- Holds a robot's 18.5 kg battery down in its tray.
- The battery's top is flat, 152 × 168 mm. Take its centre as datum, with y along the 168 mm side.
- Two upright M6 rods pass the battery at y = ±87.5 mm, x = 0, with nuts 10 mm across flats.
- Two live terminals, 18 mm across and 16 mm high, stand at x = −50 mm, y = ±55 mm. Keep at least 20 mm away from them.
- Worst load: a jolt that lifts the battery with 180 N beyond its weight.
- One person takes it off at each battery change.
- Indoors; 20 a year.

A flat bar across the middle reaches both rods and keeps away from the terminals. I laser-cut it from 5 mm 5052 aluminium sheet, with no folds.

- **Strength.** The battery bears on the 150 mm of the bar that are sleeved. If the jolt spreads over them, the bar's middle sees 180 × 25 = 4,500 N mm. A section of 25 × 5 mm has 104 mm³, so the stress is 43 MPa, less than a quarter of the sheet's yield.
- **Width.** At 25 mm, or 27 mm over the sleeve, the edge stays 27.5 mm from the terminals. It also leaves 9.2 mm of metal on either side of each hole.
- **Length.** 200 mm puts 12.5 mm beyond each rod's centre, enough to seat the nut fully.
- **Holes and corners.** The 6.6 mm holes drop over the rods easily, and the corners are rounded to 5 mm for the hands that lift it off.
- **Short circuit.** A bare bar is not safe to lift off: it is metal, 200 mm long, and the terminals' outer sides are only 128 mm apart. If it slips, it can lie across both and short the battery, which can burn the person and start a fire. So I have the edges deburred and the middle 150 mm, measured after shrinking, covered with heat-shrink sleeve, about 1 mm thick. The bare ends are too far apart to touch both terminals, and the nuts still seat on metal.

The part in FreeCAD (millimetres):

```python
"""Battery bar."""

import FreeCAD as App
import Part
from FreeCAD import Vector

CLEAR = {3: 3.4, 4: 4.5, 5: 5.5, 6: 6.6, 8: 9, 10: 11}  # ISO 273 medium
TIE_Y = 87.5
BAR = (25, 200, 5)  # heat-shrink sleeve, not drawn, covers the middle 150 of its length, so that it can't short the battery

p = Part.makeBox(*BAR, Vector(-BAR[0] / 2, -BAR[1] / 2, 0))
corners = [e for e in p.Edges if abs(e.CenterOfMass.z - BAR[2] / 2) < 1e-6]
p = p.makeFillet(5, corners)

for y in (-TIE_Y, TIE_Y):
    p = p.cut(Part.makeCylinder(CLEAR[6] / 2, BAR[2] + 2, Vector(0, y, -1)))

result = p
Part.show(result)
```
